This is the wall of a cold head's larger cylinder. Inside is helium at up to 2.5 MPa; outside is vacuum. Its upper end is at room temperature and its lower end at 80 K, and no more than 10 W may creep down it.

Measure from the lower stop. The tube is furnace brazed into a copper station with a 73.1 mm socket, 18 mm deep, and into a steel flange whose 73.1 mm socket covers the top 10 mm. The upper stop is at 153 mm.

A 69.7 mm displacer moves 25 mm inside, 72 times a minute, and comes within 2.5 mm of the lower stop. Its PTFE seal ring is sized for a 70 mm bore and sweeps from 118 to 148 mm. The station closes the lower end, except for a 30 mm central hole, before the bore is finished. Yearly need: 300.

Heat leak and pressure pull the wall in opposite directions. Stainless 304 conducts poorly, brazes well and allows a 1.5 mm wall: 73.025 mm outside, 70 mm bore.

Hoop stress is 2.5 × 70 / 3.0 = 58 MPa. Heat leak over the 125 mm between sockets is 12.3 W/mK × 3.4e-4 m² × 220 K / 0.125 m = 7 W.

Drawn tube is bored from both ends and turned outside, leaving about 0.08 mm in the sockets for braze. The furnace can distort so thin a tube, so the bore is honed afterwards.

A hone can't finish against a closed end. The lowest 10 mm is therefore 70.2 mm wide, with a short taper up to the bore. The seal never goes there, and the socket surrounds this thinner part. A 0.5 mm chamfer at the top leads the seal in.

The model, in OpenSCAD:

```openscad
// First tube.

$fn = 180;

HEAD_Z = 409;
HUB_T = 13;
REGISTER_H = 5;
FOOT_Z = HEAD_Z + HUB_T;
BORE1 = 70;
TUBE1 = 73.025;
STATION1_Z = 250;
FLOOR1 = 12;
LIP_H = 2;
RUN_OUT = 0.2;  // the bore is wider at its blind end, for the hone
RUN_OUT_L = 10;
TUBE1_L = FOOT_Z - REGISTER_H - LIP_H - STATION1_Z - FLOOR1;
LEAD_IN = 0.5;  // leads the seal in

module tube(inner, outer, length) {
    rotate_extrude()
        polygon([
            [(inner + RUN_OUT) / 2, 0],
            [outer / 2, 0],
            [outer / 2, length],
            [inner / 2 + LEAD_IN, length],
            [inner / 2, length - LEAD_IN],
            [inner / 2, RUN_OUT_L + 1],
            [(inner + RUN_OUT) / 2, RUN_OUT_L]
        ]);
}

tube(BORE1, TUBE1, TUBE1_L);
```
